- Closes front, top and bottom of an ionizer tower that holds a 4 kV unit and stands beside a laboratory machine. It must be earthed, and come off without unplugging anything.
- Datum: lower front left corner of the closed tower; x right, y rearward, z up.
- The tower's body has a rear wall with its outer face at y = 107 and two side walls, x = 0 to 1 and 121 to 122. Their edges run from y = 1.2, z = 1.2 up to z = 265.8, with the top front corner cut off from (y 1.2, z 248.4) to (y 21.5, z 265.8).
- M3 nuts in the rear wall: x = 20 and 102, z = 9 and 258.
- Two indicator lamps on the body, at x = 109, z = 150 and 161; their tips end at y = 1.4. They must be visible.
- The machine stands against the left side; the right is free.
- Four small feet go underneath; up to 15 N rests on them.
- 60 a year.

High voltage inside calls for an earthed metal shell. One strip of 1 mm steel, 122 mm wide, is laser-cut and bent into floor, front, slope and top, then brushed at the edges and powder-coated.

- Five bends follow the body's outline and leave 0.2 mm to its side walls.
- 15 mm flanges at top and bottom wrap behind the rear wall. Four M3 screws go through them into the body's nuts. Toothed washers under the heads can bite through the coating and make the earth contact.
- Because the flanges reach round the back, the hood slides off to the right, the free side.
- It carries no electric parts. The lamps stay on the body and show through two 4 mm holes; their tips end 0.4 mm behind the front sheet, so they do not catch.
- The floor, closed to front and rear by bends, is stiff enough for the feet.

CAD program (build123d, mm):

```python
"""Ionizer hood. Top, slope, front and floor in one"""

from build123d import *

SHEET = 1
ION_W = 122
ION_D = 108
ION_H = 267
ION_KNEE, ION_SLOPE = 249, 21
ION_LEDS = [(109, 150), (109, 161)]
ION_SCREWS = [(x, z) for x in (20, 102) for z in (9, ION_H - 9)]
CLEARANCE = {2.5: 2.9, 3: 3.4, 4: 4.5, 5: 5.5}
WAY = {"+X": (1, 0, 0), "-X": (-1, 0, 0), "+Y": (0, 1, 0), "-Y": (0, -1, 0), "+Z": (0, 0, 1), "-Z": (0, 0, -1)}
HANGING = (Align.CENTER, Align.CENTER, Align.MAX)
CUT = Mode.SUBTRACT


def places(face, level, spots):
    """Places on the face that looks along `face`; spots are its two other coordinates, in the order x, y, z."""
    k = "XYZ".index(face[1])
    return [Plane((*s[:k], level, *s[k:]), x_dir=(0, 1, 0) if k == 0 else (1, 0, 0), z_dir=WAY[face]).location for s in spots]


def on(face, level, spots=((0, 0),)):
    return Locations(*places(face, level, spots))


def pad(sketch, axis, start, end, mode=Mode.ADD):
    """Extrudes a sketch of the two other coordinates along an axis."""
    plane = {"X": Plane.YZ.offset(start), "Y": Plane.XZ.offset(-start), "Z": Plane.XY.offset(start)}[axis]
    extrude(plane * sketch, end - start, dir=WAY["+" + axis], mode=mode)


def bent(*corners, t=SHEET):
    """The section of a bent sheet, by its outer corners, turning left."""
    with BuildSketch() as s:
        with BuildLine():
            FilletPolyline(*corners, radius=2 * t)
            offset(amount=t, side=Side.LEFT)
        make_face()
    return s.sketch


def bore(d, depth):
    Cylinder(d / 2, depth, align=HANGING, mode=CUT)


with BuildPart() as p:
    pad(bent((ION_D, ION_H - 15), (ION_D, ION_H), (ION_SLOPE, ION_H), (0, ION_KNEE), (0, 0), (ION_D, 0), (ION_D, 15)), "X", 0, ION_W)
    with on("+Y", ION_D, ION_SCREWS):
        bore(CLEARANCE[3], SHEET)
    with on("-Y", 0, ION_LEDS):
        bore(4, SHEET)  # the lamps show through these

result = p.part
```
